The side-shift cylinder is anchored on the carriage below it. One half of its fork is an ear of a cross plate that exists already. You design the other half, 20 a year.

Datum: the pin axis, which is level and runs lengthwise. The pin is 20 mm, the cylinder's eye 25 wide, and the gap to the other ear 26. The carriage's cheek stands outboard, its inner face 23.5 mm from the axis; its top edge is 51.5 mm below the axis and it goes down another 150. A moving rib comes within 35 mm on the inboard side, and a moving deck passes 52 mm above. The cylinder's barrel, 50 mm in diameter, lies inboard and begins 25 mm from the axis.

The cylinder acts sideways, square to the cheek, with 20 kN, or 22.6 at relief pressure. Your half takes 11.3.

The pin sits above the cheek, so this lug is a short post that is held only lower down. At the cheek's top edge the bending is 11.3 kN × 51.5 mm = 582 N·m.

I cut it from 12 mm S355. Its inboard edge is 22 mm from the pin, 13 clear of the moving rib, and the outboard edge lies against the cheek's plane. That makes 45.5 mm of width, a modulus of 4,140 mm³ and 141 MPa, which S355 bears well. The top ends 25 mm above the pin, well below the deck.

The barrel sets the inboard edge, not the rib. With that edge at 25 mm the lug would be 3 mm wider and see only 124 MPa, but it would touch the end of the cylinder's barrel, which begins there too. At 22 mm the gap is 3 mm. The other ear's edge is still at 25 mm and touches the barrel, so I have asked the cross plate's designer to bring it in to 22 mm as well.

The lug runs down to 130 mm below the pin, which gives 78 mm of seam on the cheek. Below 70 mm the inboard edge slopes in toward the seam, because the bending runs out there. The hole is reamed in line with the other ear after welding and has 0.5 mm chamfers for the pin.

CAD program (build123d, mm):

```python
"""Anchor lug, drawn flat: from the pin axis, x is outboard and y is up; the pin runs along z."""

import math
from build123d import *

SIDE = 10
PLATE = 12
CHEEK = 20
CHANNEL_H = 40
ROLLER_GAP = 8.5
LEAD_IN = 0.5
PIN = 20
BIG_PIN = 25
BASE_Y = 430
INNER_Y = BASE_Y - SIDE
REACH_CHEEK_Y = INNER_Y - CHANNEL_H - ROLLER_GAP - CHEEK
SHIFT_PIN_Y = 328
CUT = Mode.SUBTRACT


def outline(*corners, mode=Mode.ADD):
    """A polygon in the open sketch; a third number rounds that corner."""
    face = Face(Wire.make_polygon([c[:2] for c in corners]))
    for x, y, *radius in corners:
        if radius:
            face = face.fillet_2d(radius[0], [min(face.vertices(), key=lambda v: math.hypot(v.X - x, v.Y - y))])
    add(face, mode=mode)


def discs(points, d, mode=Mode.ADD):
    with Locations(*points):
        Circle(d / 2, mode=mode)


def holes(points, d):
    discs(points, d, CUT)


def window(at, w, h, r):
    with Locations(at):
        RectangleRounded(w, h, r, mode=CUT)


def lead_in(part, *diameters, size=LEAD_IN):
    """Chamfers both mouths of the holes that take a pin or a bush."""
    mouths = [e for e in part.edges().filter_by(GeomType.CIRCLE) if e.is_closed and any(abs(2 * e.radius - d) < 1e-6 for d in diameters)]
    if mouths:
        chamfer(mouths, size)


def plate(thickness, corners, *hole_sets, windows=(), fits=(PIN, BIG_PIN)):
    """A flat piece from its outline, sets of (points, diameter), and windows (place, width, height, radius)."""
    with BuildPart() as flat:
        with BuildSketch():
            outline(*corners)
            for points, d in hole_sets:
                holes(points, d)
            for opening in windows:
                window(*opening)
        extrude(amount=thickness)
        lead_in(flat, *fits)
    return flat.part


y = REACH_CHEEK_Y - SHIFT_PIN_Y

# The inboard edge stands 3 mm clear of the barrel's end, which is 25 mm from the pin
result = plate(PLATE, [(y, -130), (y, 25, 15), (-22, 25, 20), (-22, -70, 20), (y - 15, -130)], ([(0, 0)], PIN))
```
